Rain and dust must not follow a lifting mast down into its column. Design the seal round it.

The mast is an aluminium tube, 104 across flats, with its corners cut by 10 x 10. It slides 450 mm at 33 mm/s, many times a day, and can shift 0.3 mm sideways in its guides. The seal lies in a seat 1.7 deep, whose wall runs 7.2 outside the tube all round, with corners of about 6.5. The seat's floor ends 3 outside the tube. A flat plate with the same opening is screwed down on top.

It should drag little, stand sun and ozone, and be replaceable from above. One a robot, 100 a year.

A flat ring cut from 2 mm EPDM sheet will do; a moulded lip would need a tool for only 100 seals a year. EPDM stands sun and ozone.

In the 1.7 mm seat the plate squeezes the ring by 0.3 mm, or 15%, which seals the rim and grips it. The outer edge runs 7 outside the tube, 0.2 short of the seat's wall. That gap takes 0.34 of the 1.2 mm2 of section that the squeeze displaces; the rest moves in toward the tube, where the seat is open.

The opening follows the tube's eight sides, but 0.8 smaller all round. The lip is therefore stretched by about 1.4% and turned up against the tube, and it keeps contact when the mast shifts by 0.3. The free part, 3 mm wide between the clamped rim and the tube, is soft enough to follow without much drag.

CAD program (CadQuery, mm):

```python
"""Wiper."""

import cadquery as cq

WIPER_T = 2
WIPER_LIP = 0.8
WIPER_W = 7
INNER_TUBE = 104


def both_sides(half):
    """Completes an outline whose right half is given from the bottom up."""
    return [*half, *[(-x, y) for x, y in reversed(half) if x]]


def octagon(size, corner):
    (x, y), (a, b) = (size[0] / 2, size[1] / 2), corner
    points = both_sides([(x - a, -y), (x, b - y), (x, y - b), (x - a, y)])
    return cq.Workplane("XY").polyline(points).close()


def inner_tube_outline(more):
    return octagon((INNER_TUBE, INNER_TUBE), (10, 10)).offset2D(more, "intersection")


def round_mast(gap, height):
    """A plate that far outside the inner tube, with round corners."""
    return inner_tube_outline(gap).extrude(height).edges("|Z").fillet(6.5)


result = round_mast(WIPER_W, WIPER_T).cut(
    inner_tube_outline(-WIPER_LIP).extrude(WIPER_T)
)
```
